Job: the upper deck of a six-armed drone, which clamps the arms from above and carries the battery.

Datum is the deck's centre, x along one arm, the others at 60 degree steps. Every arm offers four M2.5 threads, at x = 103, y = ±11.3 and at x = 83.5, y = ±8. A step 1 mm high crosses the arm's top at x = 109.3, and the deck must stop short of it. In a hard landing each arm pushes inward with 106 N in the deck's plane.

The usual battery is 144 x 50 x 22 mm, weighs 347 g and lies along x. Two straps, 16 mm wide and 1.5 mm thick, hold it down. Some owners use packs only about 30 mm wide. The craft flies outdoors and weight matters. 10,000 decks a year.

The landing load lies in the deck's plane, so a thin sheet will do: 106 N over a tip 31.6 mm wide and 1.6 mm thick is 2 MPa. Nor will it buckle: even a strip no wider than the tip, held flat by the inner screws of two opposite arms, 167 mm apart, bears 4π² x 15,000 MPa x 10.8 mm⁴ / (167 mm)² = 230 N. I use FR4, drilled and routed, which needs no forming tool.

The star's tips end at 109 mm, 0.3 mm short of the arms' step. All 24 holes are 2.7 mm, for M2.5 screws. Between the arms the edge draws in to 77 mm. Six trapezoid windows between 47.5 and 62 mm from the centre save weight and leave a 15 mm rim outside them.

Eight slots, each 4 mm wide, pass the straps. The outer four lie at y = ±34, so their inner edges are 64 mm apart and clear the 50 mm pack. The inner four, at y = ±19, leave 34 mm for a narrow one. They are 22 and 24 mm long for a 16 mm strap.

CAD program (build123d, mm):

```python
"""Top plate."""

import math
from build123d import *

ROTORS = 6
PLATE_T = 1.6
TIP_X, TIP_HALF, TIP_FLARE = 109, 15.8, 8.5
HOLLOW_X, HOLLOW_R = 77, 18
PLATE_HOLE = 2.7
OUTER_SCREW, INNER_SCREW = (103, 11.3), (83.5, 8)
WINDOW_IN, WINDOW_IN_HALF, WINDOW_IN_R = (47.5, 9.5, 7)
WINDOW_OUT, WINDOW_OUT_HALF, WINDOW_OUT_R = (62, 24.5, 1.5)
SLOT_W = 4
INNER_SLOT, OUTER_SLOT = (20, 19, 24), (16.5, 34, 22)  # x, y, length


def tan(degrees):
    return math.tan(math.radians(degrees))


def pair(x, y):
    return [(x, y), (x, -y)]


def star():
    """The deck's outline, with a tip on +x."""
    root_x = (HOLLOW_X - (TIP_HALF + TIP_X * tan(TIP_FLARE)) / 2) / (math.cos(math.radians(30)) - tan(TIP_FLARE) / 2)
    root_y = TIP_HALF + (TIP_X - root_x) * tan(TIP_FLARE)
    tip = [(root_x, -root_y), (TIP_X, -TIP_HALF), (TIP_X, TIP_HALF), (root_x, root_y)]
    with BuildSketch() as outline:
        Polygon(*[Vector(corner).rotate(Axis.Z, 60 * k) for k in range(ROTORS) for corner in tip], align=None)
        fillet([v for v in outline.vertices() if math.hypot(v.X, v.Y) < TIP_X], HOLLOW_R)
    return outline.sketch


def top_plate_outline():
    with BuildSketch() as window:
        Polygon(*pair(WINDOW_IN, WINDOW_IN_HALF), *pair(WINDOW_OUT, -WINDOW_OUT_HALF), align=None)
        fillet(window.vertices().group_by(Axis.X)[-1], WINDOW_OUT_R)
        fillet(window.vertices().group_by(Axis.X)[0], WINDOW_IN_R)
    with BuildSketch() as plate:
        add(star())
        with PolarLocations(0, ROTORS, 30):
            add(window.sketch, mode=Mode.SUBTRACT)
        for x, y, length in (INNER_SLOT, OUTER_SLOT):
            with GridLocations(2 * x, 2 * y, 2, 2):
                SlotOverall(length, SLOT_W, mode=Mode.SUBTRACT)
    return plate.sketch


with BuildPart() as plate:
    extrude(top_plate_outline(), amount=PLATE_T)
    with PolarLocations(0, ROTORS), Locations(*pair(*OUTER_SCREW), *pair(*INNER_SCREW)):
        Hole(PLATE_HOLE / 2)

result = plate.part
```
